Upper plate of the hub that joins six arms of an aircraft. Datum: hub centre; arms lie every 60° from 0°.

- Arm clamps below: M3 threads at 106 and 156 mm along each arm, 7 mm either side of its line.
- Posts below: M3, radius 100 mm, midway between arms.
- Six walls midway between arms. Each has two tabs, 20 x 1.5 mm, inner face at 146 mm, centred 30 mm either side of its middle, that enter this plate.
- Canopy posts above: M3 at radius 132 mm, at 60°, 120°, 240° and 300°.
- Rubber dampers at (±50, ±50) mm, for 6 mm holes in 1.5 mm sheet.
- A hexagonal circuit board below, 100 mm across flats, must come out from above.
- Aerial leads pass down at radius 120 mm, at 38° and 142°.
- Each arm lifts up to 70 N at 650 mm; the lower plate is 47.5 mm away.
- 60 a year.

An arm's lift reaches the hub as a couple between two plates: 70 N x 519 mm / 47.5 mm is about 0.8 kN in this plate's own plane. Thin sheet carries that well; how far the clamps also bend it is to be tested. The dampers want 1.5 mm, so I take 1.5 mm 7075, laser-cut and anodised.

The outline has a straight edge across each arm at 162 mm, which leaves 4.3 mm of metal outside the last holes. Between arms, six windows save weight and let the aerial leads through. The spokes left between them are about 54 mm wide, so that force gives about 10 MPa.

The middle opening is a hexagon 112 mm across flats, with its corners toward the arms. The board comes out when turned by 30°.

Tab slots are 1.8 mm wide and 21.8 mm long, so all six walls enter together. The screw holes are 3.4 mm, and the damper holes 6 mm.

Left as the laser cuts them, the plate's edges are sharp: they can chafe the aerial leads in the windows and cut a hand that reaches through the opening. So the rim, the six windows and the middle opening have a 0.3 mm chamfer on both faces, cut before the plate is anodised.

The model, in CadQuery:

```python
"""Top plate."""

import math
import cadquery as cq

CLEAR = {3: 3.4, 4: 4.5, 5: 5.5}
ARM_COUNT = 6
SHEET_T = 1.5
EDGE_BREAK = 0.3  # chamfer on both faces, at rim, windows and middle opening
HUB_R = 162
HUB_FACE = 44  # width of a plate's edge at an arm
ACCESS_R = 56
TOP_WINDOW = (113, 127, 28, 36, 5)
WALL_R = 146
TAB_X = 30
TAB_L = 20
TAB_PLAY = 0.3
POST_R = 100
CLAMP_AT = (106, 156)
DECK_SCREW_Y = 7
CANOPY_SCREW_R = 132
DAMPER_AT = 50
DAMPER_HOLE = 6


def polar(radius, angle):
    return radius * math.cos(math.radians(angle)), radius * math.sin(math.radians(angle))


def turned(x, y, angle):
    """The point (x, y) turned about the middle of the plate."""
    return polar(math.hypot(x, y), angle + math.degrees(math.atan2(y, x)))


ARM_ANGLES = [k * 360 / ARM_COUNT for k in range(ARM_COUNT)]
WALL_ANGLES = [a + 180 / ARM_COUNT for a in ARM_ANGLES]
DECK_SCREWS = [turned(x, side * DECK_SCREW_Y, a) for a in ARM_ANGLES for x in CLAMP_AT for side in (-1, 1)]
POSTS = [polar(POST_R, a) for a in WALL_ANGLES]
CANOPY_SCREWS = [polar(CANOPY_SCREW_R, a) for a in ARM_ANGLES if a % 180]
CORNERS = [(-1, -1), (1, -1), (1, 1), (-1, 1)]
DAMPERS = [(x * DAMPER_AT, y * DAMPER_AT) for x, y in CORNERS]


def window(inner, outer, narrow, wide, corner):
    """Cutter for the opening that lightens the plate between two arms."""
    return (
        cq.Workplane("XY")
        .polyline([(inner, -narrow), (outer, -wide), (outer, wide), (inner, narrow)])
        .close()
        .offset2D(corner)
        .extrude(SHEET_T)
    )


# outline
corners = [turned(HUB_R, y, a) for a in ARM_ANGLES for y in (-HUB_FACE / 2, HUB_FACE / 2)]
plate = cq.Workplane("XY").polyline(corners).close().extrude(SHEET_T).edges("|Z").fillet(6)

# windows and middle opening
top_window = window(*TOP_WINDOW)
for a in WALL_ANGLES:
    plate = plate.cut(top_window.rotate((0, 0, 0), (0, 0, 1), a))
access = (
    cq.Workplane("XY")
    .polygon(6, 2 * (ACCESS_R - 10) / math.cos(math.pi / 6))
    .offset2D(10)
    .extrude(SHEET_T)
)
plate = plate.cut(access)

# tab slots and holes come after the chamfer, which leaves them out
plate = plate.faces("|Z").edges().chamfer(EDGE_BREAK)

# slots for the walls
slot_w = SHEET_T + TAB_PLAY
slots = (
    cq.Workplane("XY")
    .pushPoints([(WALL_R + SHEET_T / 2, -TAB_X), (WALL_R + SHEET_T / 2, TAB_X)])
    .slot2D(TAB_L + slot_w, slot_w, 90)
    .extrude(SHEET_T)
)
for a in WALL_ANGLES:
    plate = plate.cut(slots.rotate((0, 0, 0), (0, 0, 1), a))

# holes
result = (
    plate.faces(">Z")
    .workplane(origin=(0, 0, 0))
    .pushPoints(POSTS + DECK_SCREWS + CANOPY_SCREWS)
    .hole(CLEAR[3])
    .faces(">Z")
    .workplane(origin=(0, 0, 0))
    .pushPoints(DAMPERS)
    .hole(DAMPER_HOLE)
)
```
